Empty pallets ride across a conveyor on two parallel chains. Each chain has its own long side plate, and the plates' inner faces are 1,038 mm apart. Three identical cross members join them into one frame.

The frame tilts about a shaft at its far end. To raise it, an air cylinder with a 25 mm rod pushes up under the middle of one cross member, with up to 3.0 kN. The rod is not attached; it only bears on the underside. The other two members keep the plates parallel, so that both chains run true. Dust and splinters fall on them, but no water. At three to a machine we need 36 a year.

The member over the cylinder sets the size for all three, since one part number is cheaper to saw and impossible to mix up.

Pushed at mid-span, it carries 3.0 kN × 1,038 mm ÷ 4 = 779 N m. A 50.8 mm square tube with a 3.18 mm wall and rounded corners has a modulus of 8,420 mm³, which gives 92 MPa.

A flat underside matters here: the 25 mm rod bears on it without a pad and can slide a little as the frame tilts. The wall under the rod is the most loaded place, roughly 160 MPa if 60 mm of its length shares the push. I accept that for S235, but it should be looked at after the first months of service.

As a closed section the tube also resists twisting of the frame. It is sawn square to 1,038 mm and welded between the plates.

The model, in FreeCAD:

```python
"""Strand tie."""

import FreeCAD as App
import Part
from FreeCAD import Vector

SQ51 = (50.8, 50.8, 3.18)
CHAIN_10B_STAND = 31
STRAND_X = 488
STRAND_IN = STRAND_X + CHAIN_10B_STAND


def rounded_bar(w, h, radius, length):
    bar = Part.makeBox(w, h, length, Vector(-w / 2, -h / 2, -length / 2))
    corners = [e for e in bar.Edges if e.BoundBox.ZLength > length / 2]
    return bar.makeFillet(radius, corners)


def tube(w, h, wall, length):
    outer = rounded_bar(w, h, 2 * wall, length)
    inner = rounded_bar(w - 2 * wall, h - 2 * wall, wall, length)
    return outer.cut(inner)


result = tube(*SQ51, 2 * STRAND_IN)
Part.show(result)
```
